A toy robot's pelvis, 100,000 a year, hangs two legs under its belly; all sizes are in mm from the middle of the hip axis. The belly's underside is 12.1 up, with two 5.1 sockets at x ±7, 0.3 behind the axis, whose latch fingers catch on the outer side 2.0 from each socket's axis, 5.7 to 9.7 up inside; its front rim hangs down to 9.5 up, 2.9 ahead of the axis, and its back is 9.5 behind. The thighs, 21 wide at x ±15.5, are hollow for 8.1 each side of their centres and open behind, with a front wall 3.8 to 5 ahead of the axis. Their tops are 9.5 up; where the pelvis reaches in, the top is open too and the front wall ends 6.3 up. Each turns 92 degrees forward with a 3.0 steel pin fixed in its walls, slides 5 inward together with that pin, and loads it with 8 mN m, to be held three times over. A 5.2 collar stands 3.6 out from the left thigh.

The legs need support inside the thighs, yet must slide. The thigh's hollow spans x 7.4 to 23.6 when apart and 2.4 to 18.6 when closed, so a hanger may fill only 7.6 to 18.4. That overlap makes the thigh's own walls the stops for the slide.

Each hanger drops behind the thigh's front wall and hooks forward to an eye on the axis. The throat above the eye is where that front wall goes when the leg swings up. Ribs 4 long pinch the pin by 0.04, for about 36 mN m.

The bridge is 2.4 thick and starts 2.6 ahead of the axis, just clear of the belly's front rim. A 3 mm spine behind the belly stiffens it. Two hollow 5.0 plugs, 11.4 long, have notches with ramps that let go by hand.

Acetal suits the springy hangers and the rubbing eyes. The injection mould has side cores for throats, bores and notches. A cheek covers the left thigh's side only, with a hole round the collar.

The part in CadQuery (millimetres):

```python
"""Pelvis."""

import math
import cadquery as cq

LEFT, RIGHT = -1, 1
WALL = 1.2
FINE_DRAFT = 0.6
PLAY = 0.2  # running fits
BORE_PLAY, RIB_W, BORE_LEAD_IN = 0.15, 0.8, 0.3
PIN_GRIP = 0.04
HIP_RIBS = 4
HIP_PIN_D = 3
PLUG_D = 5
PLUG_L = 11.4
PLUG_BORE = 2
PLUG_X = 7
NOTCH_X = 2
NOTCH_BOTTOM = 5.3
LATCH_TOP = 9.7
LATCH_L = 8
FAN_Y = -8.5
FAN_BACK = 14
HIP_Y = -4
LEG_X = 15.5
LEG_W = 21
BRIDGE_BOTTOM, BRIDGE_T, BRIDGE_FRONT, BRIDGE_BACK = 9.7, 2.4, -2.6, 5.6
HANGER_R, HANGER_T, HANGER_BACK, SPINE_T, SPINE_TOP = 3.3, 4, 13, 3, 16  # about 20 N sideways at a sole before they yield
CHEEK_OUT, CHEEK_R, CHEEK_TAIL = 28.7, 3.9, -16.5
HIP_COLLAR_D = 5.2
THIGH_BACK = 15
THIGH_SIDE = 2.4
FAN_SOCKET_Y = FAN_BACK - WALL - LATCH_L
PELVIS_PLUG_Y = FAN_Y + FAN_SOCKET_Y - HIP_Y


def tan(degrees):
    return math.tan(math.radians(degrees))


def outline(*corners):
    """A polygon through corners (u, v) or (u, v, radius)."""
    points = [corner[:2] for corner in corners]
    sketch = cq.Sketch().polygon(points + points[:1])
    for u, v, *radius in corners:
        if radius:
            sketch = sketch.reset().vertices(cq.selectors.NearestToPointSelector((u, v, 0))).fillet(radius[0])
    return sketch.reset()


def block(x0, x1, y0, y1, start, end, taper):
    """A rectangle extruded from z = start to end; its sides are drafted by taper."""
    plane = cq.Plane(origin=((x0 + x1) / 2, (y0 + y1) / 2, start), xDir=(1, 0, 0), normal=(0, 0, math.copysign(1, end - start)))
    return cq.Workplane(plane).rect(abs(x1 - x0), abs(y1 - y0)).extrude(abs(end - start), taper=taper)


def plug(x, y, root, side):
    """A hollow module plug that points up, notched on the given side; the notch's ramp lets go at a hand's pull."""
    r, top, latch = PLUG_D / 2, root + PLUG_L, root + LATCH_TOP
    tip = r - (PLUG_L - 1) * tan(FINE_DRAFT)
    body = (
        cq.Workplane(cq.Plane(origin=(x, y, 0), xDir=(1, 1, 0), normal=(1, -1, 0)))
        .polyline([(0, root - 0.6), (r, root - 0.6), (r, root), (tip, top - 1), (tip - tan(30), top), (0, top)])
        .close()
        .revolve(360, (0, 0, 0), (0, 1, 0))
    )
    bore = (
        cq.Workplane(cq.Plane(origin=(x, y, top), xDir=(1, 0, 0), normal=(0, 0, -1)))
        .circle(PLUG_BORE / 2)
        .extrude(PLUG_L, taper=FINE_DRAFT)
    )
    flat, clear = x + side * NOTCH_X, x + side * (NOTCH_X + 1)
    notch = (
        cq.Workplane("XZ", origin=(0, y + r, 0))
        .polyline([(flat, root + NOTCH_BOTTOM), (clear, root + NOTCH_BOTTOM), (clear, latch + 1), (flat, latch)])
        .close()
        .extrude(2 * r)
    )
    return body.cut(bore).cut(notch)


THIGH_ROOM = LEG_W / 2 - THIGH_SIDE
HANGER_IN = LEG_X - THIGH_ROOM + (THIGH_BACK + HANGER_R) * tan(FINE_DRAFT)
HANGER_OUT = LEG_X + LEG_W / 2 - HANGER_IN
HANGER_POST = HANGER_BACK - HANGER_T


def beside_cheek():
    """The drafted room for the thighs under the pelvis's bridge."""
    bottom = CHEEK_TAIL - 2
    spread = LEG_X + (LEG_W + PLAY) / 2 + (BRIDGE_BOTTOM - bottom) * tan(FINE_DRAFT)
    return block(-spread, spread, -THIGH_BACK, THIGH_BACK, bottom, BRIDGE_BOTTOM, FINE_DRAFT)


def hanger_throat(side):
    """The drafted gap above a hanger's eye, which the thigh's front wall swings into."""
    front, slope = -2 * HANGER_R, tan(FINE_DRAFT)
    gap = outline((front, HANGER_R + front * slope), (HANGER_POST, HANGER_R + HANGER_POST * slope, 1.5), (HANGER_POST, BRIDGE_BOTTOM, 0.5),
                  (front, BRIDGE_BOTTOM + (HANGER_POST - front) * slope))
    return cq.Workplane("YZ", origin=(side * (HANGER_IN - 0.4), 0, 0)).placeSketch(gap).extrude(side * (HANGER_OUT - HANGER_IN + 0.8))


def hanger(side):
    under, spread = HANGER_R - HANGER_T, BRIDGE_BOTTOM * tan(FINE_DRAFT)
    start, length = (side * (HANGER_IN - 1), 0, 0), side * (HANGER_OUT - HANGER_IN + 2)
    arm = outline((0, 0), (HANGER_R - 1, -2), (HANGER_R + 1, under, 1), (HANGER_BACK, under, HANGER_T), (HANGER_BACK, BRIDGE_BOTTOM), (0, BRIDGE_BOTTOM))
    return (
        cq.Workplane("YZ", origin=start)
        .circle(HANGER_R)
        .extrude(length)
        .union(cq.Workplane("YZ", origin=start).placeSketch(arm).extrude(length))
        .intersect(block(side * (HANGER_IN - spread), side * (HANGER_OUT + spread), -2 * HANGER_R, HANGER_BACK,
                         BRIDGE_BOTTOM, -2 * HANGER_R, FINE_DRAFT))
    )


def hip_bore(side):
    """A running bore from its lead-in at mouth to end, with friction ribs on its last stretch."""
    mouth, end = side * (HANGER_OUT + 0.02), side * (HANGER_IN - 0.02)
    r = (HIP_PIN_D + BORE_PLAY) / 2
    bore = (
        cq.Workplane(cq.Plane(origin=(0, 0, 0), xDir=(1, 0, 0), normal=(0, -1, 1)))
        .polyline([(mouth, 0), (mouth, r + BORE_LEAD_IN), (mouth - side * BORE_LEAD_IN, r), (end, r), (end, 0)])
        .close()
        .revolve(360, (0, 0, 0), (1, 0, 0))
    )
    # Two opposite ribs pinch the pin
    section = cq.Workplane("YZ", origin=(end, 0, 0))
    ribs = (
        section.rect(HIP_PIN_D + 2 * PLAY, RIB_W)
        .extrude(side * HIP_RIBS)
        .cut(cq.Workplane("YZ", origin=(end, 0, 0)).circle((HIP_PIN_D - PIN_GRIP) / 2).extrude(side * HIP_RIBS))
    )
    return bore.cut(ribs)


inside, top = LEG_X + LEG_W / 2, BRIDGE_BOTTOM + BRIDGE_T
deep = HANGER_OUT + BRIDGE_BOTTOM * tan(FINE_DRAFT)

# The cheek beside the left thigh, with a hole for the hip's collar
shoulder = outline((-CHEEK_R, -CHEEK_R - 1, 2), (CHEEK_R + 1, -CHEEK_R - 1, 2), (BRIDGE_BACK, BRIDGE_BOTTOM - 3), (BRIDGE_BACK, BRIDGE_BOTTOM),
                   (BRIDGE_FRONT, BRIDGE_BOTTOM), (-CHEEK_R, BRIDGE_BOTTOM - 3, 2))
tail = outline((1 - CHEEK_R, CHEEK_TAIL, 2), (CHEEK_R, CHEEK_TAIL, 2), (CHEEK_R, -CHEEK_R), (1 - CHEEK_R, -CHEEK_R))
pelvis = (
    cq.Workplane("YZ", origin=(-CHEEK_OUT, 0, 0))
    .placeSketch(shoulder)
    .extrude(CHEEK_OUT - inside)
    .union(
        cq.Workplane("YZ", origin=(-CHEEK_OUT + 0.5, 0, 0))
        .placeSketch(tail)
        .extrude(CHEEK_OUT - 0.5 - inside)
        .faces("<X")
        .edges()
        .fillet(0.5)
    )
    .cut(beside_cheek())
    .cut(cq.Workplane("YZ", origin=(-CHEEK_OUT, 0, 0)).circle((HIP_COLLAR_D + PLAY) / 2).extrude(CHEEK_OUT - LEG_X))
)

# The bridge is deep between the hangers, and a spine behind the belly stiffens it
pelvis = (
    pelvis
    .union(block(-CHEEK_OUT, inside, BRIDGE_FRONT, BRIDGE_BACK, BRIDGE_BOTTOM, top, 2).faces(">Z").edges().fillet(1.2))
    .union(block(-deep, deep, BRIDGE_BACK - 2, HANGER_BACK - 1, BRIDGE_BOTTOM, top, 2))
    .union(block(-deep, deep, HANGER_BACK - SPINE_T, HANGER_BACK, BRIDGE_BOTTOM, SPINE_TOP, 2).faces(">Z").edges().fillet(0.8))
)
for side in (LEFT, RIGHT):
    pelvis = (
        pelvis
        .union(hanger(side))
        .cut(hanger_throat(side))
        .cut(hip_bore(side))
        .union(plug(side * PLUG_X, PELVIS_PLUG_Y, top, side))
    )

result = pelvis
```
